In a welding tractor's feed head, this shaft carries the roll that pushes the wire, and takes its torque from a worm wheel. Positions run from the wire's plane into the gearbox.

Two 17 × 40 × 12 mm ball bearings start at 40 and 122 mm, and a 17 mm lip seal sits between 31 and 39 mm. The worm wheel's hub, 17 mm bore with a 5 mm keyway, fills 91 to 121 mm, with a 1 mm shim behind it. The roll sits on an insulating hub of soft laminate with a 13 mm square hole, its corners rounded to 2.5 mm, from −7.5 to 14 mm; it must come off by hand, by way of a knob with an M6 stud.

The roll is pressed sideways with up to 1,100 N and pushes the wire with 600 N, which takes 12 N m at up to 20 rpm. 300 a year.

The roll overhangs its first bearing, so bending governs. Squeeze and push combine to 1,250 N, acting 46 mm from the bearing's middle: 58 N m, or about 120 MPa in a 17 mm shaft. C45 bears that at 20 rpm without hardening.

The shaft is turned from both ends. Between 52 and 91 mm it is 22 mm thick, which gives one shoulder to the front bearing and one to the worm wheel. The seats are 17.01 mm for a light press. From 14 to 15 mm the shaft tapers down to 16.5 mm, so the front bearing passes over the end freely. The seal's lip does not: at rest it is about 1 mm narrower than its shaft, and the step behind the square, at 14 mm, has sharp edges that would cut it. The seal goes on over a thin greased sleeve that covers square and step.

A key would load the soft laminate hub on one narrow flank. A milled square, 12.94 mm across, spreads the torque over four faces instead. It ends at −7 mm, 0.5 mm inside the hub, so the knob in the M6 thread clamps roll and hub and not the shaft's end.

The worm wheel's keyseat is 5 mm wide and 16 mm long.

The part in CadQuery (millimetres):

```python
"""Feed shaft."""

import math
import cadquery as cq

PITCH = {3: 0.5, 4: 0.7, 5: 0.8, 6: 1, 8: 1.25, 10: 1.5, 12: 1.75, 16: 2}
KEYWAY = {3: (1.8, 1.4), 4: (2.5, 1.8), 5: (3, 2.3), 6: (3.5, 2.8), 8: (4, 3.3)}  # DIN 6885: depth in shaft and hub, by width
RUN = 0.06
K5 = 0.01
LEAD_IN = 0.5
FEED_X = 99
FEED_BEARINGS = (40, 122)
SHAFT_SQUARE = 13


def turned(*corners):
    """Revolves a section about z; its corners are (diameter, z)."""
    points = [(d / 2, z) for d, z in corners]
    return cq.Workplane("XZ").polyline(points).close().revolve(360, (0, 0, 0), (0, 1, 0))


def tapped(size, depth):
    """A blind thread, with the core drill three pitches deeper."""
    core, floor = round(size - PITCH[size] + 0.01, 1), depth + 3 * PITCH[size]
    tip = floor + core / 2 * math.tan(math.radians(20))
    return turned((0, 0), (size, 0), (size, depth), (core, depth), (core, floor), (0, tip))


def keyseat(d, width, length, z):
    floor = d / 2 - KEYWAY[width][0]
    return (
        cq.Workplane("YZ", origin=(floor, 0, z))
        .slot2D(length, width, 90)
        .extrude(d / 2 + 1 - floor)
    )


def square(across, length):
    return cq.Workplane("XY").rect(across, across).extrude(length).edges("|Z").fillet(2.5)


front, back = FEED_BEARINGS
shaft = turned(
    (0, -7),
    (16.5 - 2 * LEAD_IN, -7),
    (16.5, -7 + LEAD_IN),
    (16.5, 14),
    (17 + K5, 15),
    (17 + K5, front + 12),
    (22, front + 12),
    (22, FEED_X - 8),
    (17 + K5, FEED_X - 8),
    (17 + K5, back + 12 - LEAD_IN),
    (17 + K5 - 2 * LEAD_IN, back + 12),
    (0, back + 12),
)
shaft = shaft.cut(tapped(6, 14).translate((0, 0, -7)))

around = square(2 * SHAFT_SQUARE, 21).cut(square(SHAFT_SQUARE - RUN, 21))
shaft = shaft.cut(around.translate((0, 0, -7)))
shaft = shaft.cut(keyseat(17, 5, 16, FEED_X + 5))

result = shaft
```
